Once a breaker has closed, its closing pawl must be held up so that no second closing order gets through; this part does it from the 25 mm main shaft. It has 18 mm of shaft between two hubs, and the 5 mm thick pawl lies from 3.7 mm left to 1.3 mm right of the right-hand hub's end. Angles count anticlockwise from level, seen from the right: the shaft turns 48 degrees in closing, and the pawl's shoe must then be held about 67 mm from the shaft's axis at 102 degrees, against a spring of 8 N. With the breaker open, a link pin with a 14 mm head has to be slid in past this part, parallel to the shaft, 25 mm from its axis at 28 degrees. We build 600 a year.

The load is only a light spring, so room decides the shape. The part is a hub with one thin arm, whose rounded nose reaches 67 mm from the axis. With the breaker open it points to 54 degrees, and 48 degrees of turn bring it under the shoe.

The arm is 4 mm thick and sits at the hub's right end, half a millimetre from the next hub. There it overlaps the pawl by 3.2 mm. The hub adds 13 mm to the left, where an 8 mm cross pin fits, and the whole takes 17 of the 18 mm.

The link pin's head limits the rest. A hub of 35 mm diameter lets it by with 0.5 mm to spare. An arm straight out from the axis would stand in its way, so the arm's root is set 8 mm aside, which leaves about 1 mm.

An investment casting in 42CrMo4 gives the thin arm and long hub without milling away a thick blank. The back is faced, the bore and pin hole are machined, and the part is zinc plated.

The part in OpenSCAD (millimetres):

```openscad
// Lockout cam. Its nose holds the closing pawl up while the breaker is closed; its arm is set aside to let the pole link's pin pass.
// z runs along the shaft to the right, from the arm's left face, 4.5 mm left of the right-hand hub's end.
// x points from the shaft's axis to the nose, at 54 degrees with the breaker open.

$fn = 192;

CUTTER_R = 4.5;  // in the inside corners of a lever's outline
ROOT_R = 1;      // at the foot of a cast or hardened hub
MAIN_D = 25;
MAIN_HUB = 35;
LOCKOUT_T = 4;
LOCKOUT_HUB_L = 13;
LOCKOUT_ARM = 61;
LOCKOUT_NOSE_R = 6;
eps = 0.002;

function arc(r, from, to, at, steps = 16) =
    [for (i = [0 : steps])
        let (a = from + (to - from) * i / steps)
        at + r * [cos(a), sin(a)]];

// Two circles and their common tangents.
module arm(to, r_root, r_end, start = [0, 0]) {
    hull() {
        translate(start) circle(r_root);
        translate(to) circle(r_end);
    }
}

// Shapes joined into one, with the cutter's radius in its inside corners.
module blended(r) {
    offset(r = -r) offset(delta = r) children();
}

module web() {
    blended(CUTTER_R) {
        circle(d = MAIN_HUB);
        arm([LOCKOUT_ARM, 0], 9, LOCKOUT_NOSE_R, [0, 8]);
    }
}

// The hub and the plate above it, blended at the hub's foot; the hub's end is rounded.
module hub_and_plate() {
    r = MAIN_HUB / 2 + eps;  // just proud of the web's outline, which trims it
    reach = LOCKOUT_ARM + 2 * LOCKOUT_NOSE_R;
    rotate_extrude()
        polygon(concat(
            [[0, -LOCKOUT_HUB_L]],
            arc(ROOT_R, -90, 0, [r - ROOT_R, -LOCKOUT_HUB_L + ROOT_R]),
            arc(ROOT_R, 180, 90, [r + ROOT_R, -ROOT_R]),
            [[reach, 0], [reach, LOCKOUT_T], [0, LOCKOUT_T]]
        ));
}

module lockout_cam_casting() {
    difference() {
        // the foot's blend reaches only as far as the web
        intersection() {
            hub_and_plate();
            translate([0, 0, -LOCKOUT_HUB_L - 1])
                linear_extrude(LOCKOUT_HUB_L + LOCKOUT_T + 2) web();
        }
        translate([0, 0, -LOCKOUT_HUB_L - 1])
            cylinder(d = MAIN_D, h = LOCKOUT_HUB_L + LOCKOUT_T + 2);
    }
}

module cross_hole(d, z) {
    translate([0, 0, z])
        rotate([90, 0, 0])
            cylinder(d = d, h = MAIN_HUB + 2, center = true);
}

difference() {
    lockout_cam_casting();
    cross_hole(8, -LOCKOUT_HUB_L / 2);
}
```
